- Outer cover of a fog nozzle's twisting sleeve: the hand's grip, the guard when the nozzle is dropped, and the surface that breaks water into fog.
- Datum: the aluminium sleeve's front face; sizes run backwards unless stated. The sleeve is 100 mm across from 4 to 71 mm, with a cone to 92 mm at the front and a step up to 105 mm at 71 mm. Its 82 mm bore widens to 89 mm at the front face.
- With the sleeve drawn back, a sheet of water leaves a fixed ring, 76 mm across and 1 mm behind the datum, spreading forwards at 30 to 40° to the cross plane. It must be broken up.
- With the sleeve 15 mm forward, the same sheet must be gathered into a straight stream.
- The nozzle's middle disc, 72 mm across, reaches 19 mm ahead of the datum at the rated flow with the sleeve drawn back.
- Twisted 150° in wet gloves; must never slip on the sleeve.
- Sun, ozone, hot and cold water. 1,000 a year.

Grip, impact and spray all ask for rubber, and one moulding can do all three. EPDM stands weather and water. It is moulded straight onto the primed sleeve, so it is bonded and cannot turn, and the step at 71 mm gives its rear edge a flush end.

Over the sleeve it is only a few millimetres thick. At the front it flares to a 128 mm rim, 10 mm ahead of the sleeve's metal, so the rubber lands first, except in a drop flat on the front with the sleeve drawn back: the nozzle's middle disc then stands out further. Twelve rounded ribs along the grip stand about 6 mm high for gloved fingers.

Inside the rim a cone faces the water, with 36 teeth, each 4.4 mm wide. Drawn back, the sheet strikes their sloping inner faces and is split by the gaps. Moved 15 mm forward, the sleeve's front surrounds the sheet and turns it along the axis. The rim is the widest place, so the mould parts there.

The part in FreeCAD (millimetres):

```python
"""Bumper. z runs forwards along the nozzle's axis; the datum, the front face of the sleeve (here "shaper"), lies at z = 152."""

import math

import FreeCAD as App
import Part
from FreeCAD import Vector

SHAPER_CORE, SHAPER_END, BUMPER_START = 100, 152, 81
BUMPER_D, RIM_D, RIM_END, BUMPER_RIBS, FOG_TEETH = 106, 128, 162, 12, 36

ORIGIN, Y, Z = Vector(0, 0, 0), Vector(0, 1, 0), Vector(0, 0, 1)


def polygon(points, y=0):
    """A line through (x, z) points."""
    return Part.makePolygon([Vector(x, y, z) for x, z in points])


def turned(edges):
    """The solid that a closed profile sweeps around the z axis."""
    return Part.Face(Part.Wire(edges)).revolve(ORIGIN, Z, 360)


def bumper_form():
    """The bumper's outside, as if it were solid."""
    r, rim, lip = BUMPER_D / 2, RIM_D / 2, SHAPER_CORE / 2 - 4

    profile = polygon([(lip + 2, SHAPER_END - 1), (rim - 2, RIM_END - 2), (rim - 2.5, RIM_END + 4),
                       (rim - 7, RIM_END + 4), (lip + 2.5, SHAPER_END + 5), (lip + 2, SHAPER_END - 1)], -2.2)
    tooth = Part.Face(profile).extrude(Y * 4.4)
    tooth = tooth.makeFillet(1.4, [
        e for e in tooth.Edges
        if e.BoundBox.ZMax > RIM_END - 1.5
        or e.CenterOfMass.z > SHAPER_END + 1 and e.CenterOfMass.x < lip + 4
    ])

    mid = 8.5 * math.sqrt(0.5)
    ball = Part.Arc(Vector(0, 0, -8.5), Vector(mid, 0, -mid), Vector(8.5, 0, 0)).toShape()
    rib = turned([ball] + polygon([(8.5, 0), (8.5, 56), (0, 56), (0, -8.5)]).Edges)
    rib = rib.rotated(ORIGIN, Y, 2).translated(Vector(r - 2.5, 0, BUMPER_START + 10))

    ribs = [rib.rotated(ORIGIN, Z, 14 + i * 360 / BUMPER_RIBS) for i in range(BUMPER_RIBS)]
    teeth = [tooth.rotated(ORIGIN, Z, i * 360 / FOG_TEETH) for i in range(FOG_TEETH)]

    # the flare out to the rim bulges outwards with a radius of 20
    start, end = Vector(r + 1, 0, RIM_END - 29), Vector(rim - 0.3, 0, RIM_END - 15)
    chord = end - start
    sagitta = 20 - math.sqrt(20 ** 2 - (chord.Length / 2) ** 2)
    outwards = Vector(chord.z, 0, -chord.x).normalize()
    flare = Part.Arc(start, (start + end) * 0.5 + outwards * sagitta, end).toShape()

    back = polygon([(0, BUMPER_START), (r - 0.5, BUMPER_START), (start.x, start.z)])
    front = polygon([(end.x, end.z), (rim, RIM_END), (rim - 4, RIM_END), (lip - 1, SHAPER_END + 1),
                     (lip - 1.2, SHAPER_END), (0, SHAPER_END), (0, BUMPER_START)])
    body = turned(back.Edges + [flare] + front.Edges)
    return body.multiFuse(ribs + teeth).removeSplitter()


under = SHAPER_CORE / 2
shaper = turned(polygon([(0, BUMPER_START), (under, BUMPER_START), (under, SHAPER_END - 4),
                         (under - 4, SHAPER_END), (0, SHAPER_END), (0, BUMPER_START)]).Edges)

result = bumper_form().cut(shaper).removeSplitter()
Part.show(result)
```
